- Cylinder and frame of a valve actuator: air drives two opposed pistons apart, springs return them, and their racks turn an upright pinion. Datum: where the cylinder's and pinion's axes cross.
- Pistons: 105 mm bore. End caps land 100 mm out each way, on four M8 screws at ±41 mm across, ±48 mm high. A slot in each cap joins its spring room to an air gallery 44 mm to the front, 37 mm below; one O-ring seals round both.
- Pinion, entering from below: 49 mm bore at the foot, a 36 mm bush up to 62 mm, a 22 mm spindle out of the top.
- Valve: face 64 mm below, 55 mm recess, M8 on 70 mm and M10 on 102 mm circles.
- Switch box: face 69.5 mm above, four M5 at 80 × 30 mm.
- Solenoid valve: NAMUR face 63 mm to the front, centred 33 mm below. Right port feeds between the pistons, left port both spring rooms.
- Two M8 stop bolts in front, ±17 mm, 43 mm above; 6.8 kN at 6 bar.
- 8 bar at most; hosed down. 3,000 a year.

Three outside faces, all parallel to the cylinder, suggest an extrusion. In 6063-T6, one section gives the top rail, the foot and the solenoid pad along the full 200 mm. Boring, drilling and tapping do the rest, and hard anodising protects the bore from wear.

The plain wall round the bore is 5 mm at its thinnest. At 8 bar its hoop stress is 0.8 × 105 / (2 × 5) = 8.4 MPa.

The barrel has square corners. They hold the end cap threads, and give the stop bolts a flat face and 13 mm of thread.

A 4 mm gallery runs through the lower front corner and serves both spring rooms, so no outside pipe is needed. A short 4 mm hole feeds the middle room.

The upright bores step down from 49 to 36 to 22.5 mm, so the pinion can enter from below. Chamfers lead its seals in.

The M10 holes stand out to the side, where the foot is deep enough for 17 mm of thread. Nearer the middle, the M8 holes get 10 mm.

The part in FreeCAD (millimetres):

```python
"""Housing."""

import FreeCAD as App
import Part
from FreeCAD import Vector
from math import cos, radians, sin, tan

F07 = 70
F10 = 102
RECESS_D = 55
RECESS_DEPTH = 3
SEAL_LEAD = 1.2
CYLINDER, BARREL_R, HALF = 105, 57.5, 100
SIDE, SHOULDER, TOP, TOP_W, BOTTOM, BOTTOM_W = 51, 57, 69.5, 45, 64, 96
NAMUR_FACE, NAMUR_TOP, NAMUR_BOTTOM, NAMUR_Z = 63, -11, -55, -33
NAMUR_X = 12
NAMUR_RISE = 16
G14_D = 13.16
G14_CORE = 11.8
TOP_HOLES = [(x, y) for x in (-40, 40) for y in (-15, 15)]  # VDI/VDE 3845, 80 x 30
CAP_SCREWS = [(y, z) for y in (-41, 41) for z in (-48, 48)]
GALLERY, AIR_D, FEED_Z, PORT_THREAD, PORT_DEPTH = (-44, -37), 4, -29.5, 12.5, 14.6
STOP_X = 17
STOP_Z = 43
STOP_SEAL_D, STOP_SEAL_DEPTH = 11.5, 1.7  # a full seat, which presses the O-ring into the bolt's thread
CAP_SCREW_DEPTH, F07_DEPTH, F10_DEPTH, TOP_HOLE_DEPTH, NAMUR_HOLE_DEPTH = 19, 10, 17.1, 10, 8.5
F10_RUN_OUT = 1.55  # pitches, short for the wall to the bore
FOOT_BORE = 49
TOP_BORE = 22.5
LEAD_IN = 0.8
BUSH_D = 36
BUSH_TOP = 62
WASHER_SEAT_D = 33
WASHER_Z = TOP - 0.5
FLAT = App.Placement()
# their z points to -y and to +x
FRONT = App.Placement(Vector(), App.Rotation(Vector(1, 0, 0), 90))
END = App.Placement(Vector(), App.Rotation(Vector(1, 1, 1), 120))
PITCHES = {3: 0.5, 4: 0.7, 5: 0.8, 6: 1, 8: 1.25, 10: 1.5}


def polar(r, angle):
    return r * cos(radians(angle)), r * sin(radians(angle))


def four(circle):
    return [polar(circle / 2, a) for a in range(45, 360, 90)]


def figure(points):
    """A face at x = -HALF through corners (y, z) or (y, z, radius)."""
    corners = [Vector(-HALF, p[0], p[1]) for p in points]
    pieces = []  # start, middle and end of each corner's arc, or the sharp corner
    for i, p in enumerate(points):
        corner = corners[i]
        if len(p) == 2:
            pieces.append([corner])
            continue
        r = p[2]
        back = (corners[i - 1] - corner).normalize()
        ahead = (corners[(i + 1) % len(corners)] - corner).normalize()
        half_angle = back.getAngle(ahead) / 2
        length = r / tan(half_angle)
        middle = (back + ahead).normalize() * (r / sin(half_angle) - r)
        pieces.append([corner + back * length, corner + middle, corner + ahead * length])
    edges = []
    for i, piece in enumerate(pieces):
        edges.append(Part.LineSegment(pieces[i - 1][-1], piece[0]).toShape())
        if len(piece) == 3:
            edges.append(Part.Arc(*piece).toShape())
    return Part.Face(Part.Wire(edges))


def hole(d, z0, z1, at=((0, 0),), plane=FLAT, draft=0):
    """Feature: round holes from z0 to z1, narrowing by the draft."""
    h = abs(z1 - z0)
    direction = Vector(0, 0, 1 if z1 > z0 else -1)
    tools = []
    for u, v in at:
        base = Vector(u, v, z0)
        if draft:
            tool = Part.makeCone(d / 2, d / 2 - h * tan(radians(draft)), h, base, direction)
        else:
            tool = Part.makeCylinder(d / 2, h, base, direction)
        tools.append(tool.transformed(plane.toMatrix()))
    return tools


def tapped(d, z0, z1, at, plane=FLAT, run_out=2):
    """Feature: blind threads from z0 to z1, drilled run_out pitches deeper."""
    drilled = z1 + run_out * PITCHES[d] * (1 if z1 > z0 else -1)
    return hole(d, z0, z1, at, plane) + hole(core_size(d), z0, drilled, at, plane)


def core_size(d):
    return round(d - PITCHES[d] + 0.001, 1)


def barrel_section():
    return figure([(-SIDE, -SHOULDER, 2.5), (SIDE, -SHOULDER, 2.5), (SIDE, SHOULDER, 2.5), (-SIDE, SHOULDER, 2.5)])


def barrel_ribs():
    """The top rail, the foot and the solenoid pad."""
    rail, foot = TOP_W / 2, BOTTOM_W / 2
    return [figure([(-rail - 2, 52), (rail + 2, 52), (rail + 2, SHOULDER + 4, 1.5), (rail, SHOULDER + 5.5, 1.5), (rail, TOP, 2.5), (-rail, TOP, 2.5), (-rail, SHOULDER + 5.5, 1.5), (-rail - 2, SHOULDER + 4, 1.5)]),
            figure([(-foot, -BOTTOM, 1), (foot, -BOTTOM, 1), (foot, -50), (-foot, -50)]),
            figure([(-NAMUR_FACE, NAMUR_BOTTOM, 1.5), (-45, NAMUR_BOTTOM), (-45, NAMUR_TOP + 2), (3.5 - NAMUR_FACE, NAMUR_TOP + 2, 1), (2.5 - NAMUR_FACE, NAMUR_TOP, 1), (-NAMUR_FACE, NAMUR_TOP, 1)])]


NAMUR_HOLES = [(x, NAMUR_Z + z) for x in (-NAMUR_X, NAMUR_X) for z in (-NAMUR_RISE, NAMUR_RISE)]
NAMUR_PORTS = [(x, NAMUR_Z) for x in (-NAMUR_X, NAMUR_X)]
STOPS = [(x, STOP_Z) for x in (-STOP_X, STOP_X)]

barrel = Part.makeCylinder(BARREL_R, 2 * HALF, Vector(-HALF, 0, 0), Vector(1, 0, 0))
blocks = [face.extrude(Vector(2 * HALF, 0, 0)) for face in [barrel_section(), *barrel_ribs()]]
housing = barrel.multiFuse(blocks).removeSplitter()

cuts = hole(CYLINDER, -HALF, HALF, plane=END)
cuts += hole(AIR_D, -HALF, HALF, [GALLERY], END)
for way in (-1, 1):
    cuts += tapped(8, way * HALF, way * (HALF - CAP_SCREW_DEPTH), CAP_SCREWS, END)
    cuts += hole(CYLINDER, way * (HALF - LEAD_IN), way * HALF, plane=END, draft=-30)
cuts += hole(FOOT_BORE, -BOTTOM, 0)
cuts += hole(FOOT_BORE, RECESS_DEPTH + LEAD_IN - BOTTOM, RECESS_DEPTH - BOTTOM, draft=-30)
cuts += hole(RECESS_D, -BOTTOM, RECESS_DEPTH - BOTTOM)
cuts += hole(BUSH_D, 0, BUSH_TOP)
cuts += hole(TOP_BORE, 0, TOP)
cuts += hole(TOP_BORE, BUSH_TOP + SEAL_LEAD, BUSH_TOP, draft=-30)
cuts += hole(WASHER_SEAT_D, WASHER_Z, TOP)
cuts += tapped(8, -BOTTOM, F07_DEPTH - BOTTOM, four(F07))
cuts += tapped(10, -BOTTOM, F10_DEPTH - BOTTOM, four(F10), run_out=F10_RUN_OUT)
cuts += tapped(5, TOP, TOP - TOP_HOLE_DEPTH, TOP_HOLES)
cuts += tapped(5, NAMUR_FACE, NAMUR_FACE - NAMUR_HOLE_DEPTH, NAMUR_HOLES, FRONT)
cuts += hole(G14_D, NAMUR_FACE, NAMUR_FACE - PORT_THREAD, NAMUR_PORTS, FRONT)
cuts += hole(G14_CORE, NAMUR_FACE, NAMUR_FACE - PORT_DEPTH, NAMUR_PORTS, FRONT)
cuts += hole(AIR_D, NAMUR_FACE, 35, [(NAMUR_X, FEED_Z)], FRONT)  # to the room between the pistons
cuts += hole(AIR_D - 0.5, NAMUR_FACE, -GALLERY[0], [(-NAMUR_X, GALLERY[1])], FRONT)  # to the spring rooms
cuts += hole(8, SIDE, 0, STOPS, FRONT)
cuts += hole(STOP_SEAL_D, SIDE, SIDE - STOP_SEAL_DEPTH, STOPS, FRONT)

for tool in cuts:
    housing = housing.cut(tool)

result = housing.removeSplitter()
Part.show(result)
```
